- Job: the floor under a drone's two batteries; it also carries the power board and the payload.
- Datum: centre of the top face; x across, y fore and aft, mm.
- Hangs from six 8 mm posts with M4 threads at x ±81, y −124, 0 and 124.
- A flat-bottomed battery tub stands on top, held by M3 screws from above at (±45, ±85). Its 9 mm drain bosses reach down at (0, ±96), a 4 mm gate stub at (0, 0).
- Two battery plugs with 38 × 18 seals come up at (±36, 0).
- Below: power board on M3 screws from underneath at (±42, ±68); four 8 mm payload posts with M4 threads at (±25, ±90).
- Load: 12 kg of batteries and 10 kg of payload at 1.8 g, 390 N.
- Room: 185 wide.
- Outdoors, −20 to 55 °C. 100 a year.

Everything meets this piece on two parallel faces, so it can be one flat plate: 3 mm 6061, laser-cut, with no bends.

The body is 136 × 260 mm. Six ears, 14 mm wide, reach out to the posts. Shared evenly, 390 N puts 65 N on each. Over the 13 mm from body to post that bends the ear to 65 × 13 / 21 = 40 MPa, so uneven sharing is no danger.

The payload screws are countersunk from above, because the tub must lie flat over their heads. The sink takes 2.3 of the 3 mm. Tub and power board screw into M3 threads in the plate itself, five to six turns each, which saves nuts in places no spanner reaches.

The plug openings leave 1 mm all round the seals. The bosses and the gate stub share one 11 mm hole size. Four 50 × 44 mm windows take out weight and leave webs 12 mm wide along the middle and the sides.

The part in CadQuery (millimetres):

```python
"""Battery tray. Its underside lies on z = 0, and the brief's datum, the top face, on z = 3."""

import cadquery as cq

M4_HOLE = 4.5
M4_SINK = 9.1
TRAY_T = 3
TRAY_POSTS = [(side * 81, y) for side in (-1, 1) for y in (-124, 0, 124)]
TRAY = (136, 260)
TRAY_EAR = 14
TRAY_WINDOWS = [(x, y) for x in (-31, 31) for y in (-38, 38)]
TRAY_WINDOW = (50, 44)
PAYLOAD_X = 25
PAYLOAD_POSTS = [(x, y) for x in (-PAYLOAD_X, PAYLOAD_X) for y in (-90, 90)]
PACK_X = 36
BAY_SCREWS = [(x, y) for x in (-45, 45) for y in (-85, 85)]
BAY_DRAINS = [(0, -96), (0, 96)]
BAY_BOSS_D = 9
POWER_SCREWS = [(x, y) for x in (-42, 42) for y in (-68, 68)]
PACK_PLUG = (38, 18, 14.5)

ears = (
    cq.Workplane("XY")
    .pushPoints([(0, y) for x, y in TRAY_POSTS if x > 0])
    .slot2D(2 * TRAY_POSTS[-1][0] + TRAY_EAR, TRAY_EAR)
    .extrude(TRAY_T)
)
windows = (
    cq.Workplane("XY")
    .pushPoints(TRAY_WINDOWS)
    .rect(*TRAY_WINDOW)
    .extrude(TRAY_T)
    .edges("|Z")
    .fillet(6)
)
plugs = (
    cq.Workplane("XY")
    .pushPoints([(-PACK_X, 0), (PACK_X, 0)])
    .rect(PACK_PLUG[0] + 2, PACK_PLUG[1] + 2)
    .extrude(TRAY_T)
    .edges("|Z")
    .fillet(2)
)

tray = (
    cq.Workplane("XY")
    .rect(*TRAY)
    .extrude(TRAY_T)
    .union(ears)
    .edges("|Z")
    .filter(lambda e: abs(abs(e.Center().x) - TRAY[0] / 2) < 0.01)
    .fillet(4)
    .cut(windows)
    .cut(plugs)
    .faces(">Z")
    .workplane(origin=(0, 0, TRAY_T))
    .pushPoints(TRAY_POSTS)
    .hole(M4_HOLE)
    .pushPoints(POWER_SCREWS + BAY_SCREWS)
    .hole(3)
    .pushPoints([*BAY_DRAINS, (0, 0)])  # the middle hole clears the bay's gate
    .hole(BAY_BOSS_D + 2)
    .pushPoints(PAYLOAD_POSTS)
    .cskHole(M4_HOLE, M4_SINK, 90)
)

result = tray
```
